A toy car's track pod swivels on its body, and this shaft brings the drive across along the swivel's axis. From the shaft's inner end, a plastic gear with a 2.5 mm bore sits at 0 to 3.5 mm, and another with the same bore at 20.4 to 26 mm; both must turn with the shaft. Between them are two oil-filled bronze bushes of 3 mm bore, at 3.8 to 7.8 and 16.1 to 20.1 mm, the first in the body and the second in the pod. Both bushes pass over the inner end during assembly. The shaft carries 40 mN m at stall and runs at up to 1,600 rpm; the pod's weight has its own bearing. Yearly need: 200,000.

Torque and tooth forces are the main loads here, so plain cold-heading steel is enough: 40 mN m on the 2.6 mm ends gives about 12 MPa of shear.

The shaft starts as wire. A die reduces both ends, which are then knurled, and the middle is ground to 2.96 mm for 0.04 mm of play in the bushes. Nickel plating keeps rust off the running surface.

The ends measure 2.6 mm over the knurl. That grips the gears' 2.5 mm bores and still passes through a 3 mm bush without scoring it. The steps at 3.5 and 20.4 mm are shoulders against which the gears are pressed, so the press sets their places and each keeps 0.3 mm from its bush. The whole shaft is 26 mm long, flush with the outer gear, and its ends are bevelled by 0.2 mm to start the gears straight.

The model, in FreeCAD:

```python
"""Pivot shaft. The gears are pressed over the knurled ends, up to the shoulders."""

import FreeCAD as App
import Part
from FreeCAD import Vector

PIVOT_GEAR_AT, PIVOT_GEAR_WIDTH = 17.2, 3.5
ARM_GEARS_AT = 38
GEAR_HUB = 0.4
SHAFT = 3
SHAFT_PLAY = 0.04
SHAFT_LENGTH = 26
KNURL = 2.6


def turned(points):
    """A section of (radius, z) points revolved about z."""
    section = Part.Face(Part.makePolygon([Vector(r, 0, z) for r, z in points + points[:1]]))
    return section.revolve(Vector(0, 0, 0), Vector(0, 0, 1), 360)


def shaft_section(d):
    """d across between the two ends, which are thinner so that their knurls pass the bushes."""
    inner, outer, r = PIVOT_GEAR_WIDTH, ARM_GEARS_AT - GEAR_HUB - PIVOT_GEAR_AT, KNURL / 2
    return [(0, 0), (r - 0.2, 0), (r, 0.2), (r, inner - 0.2), (d / 2, inner), (d / 2, outer), (r, outer + 0.2), (r, SHAFT_LENGTH - 0.2), (r - 0.2, SHAFT_LENGTH), (0, SHAFT_LENGTH)]


shaft = turned(shaft_section(SHAFT - SHAFT_PLAY))

result = shaft
Part.show(result)
```
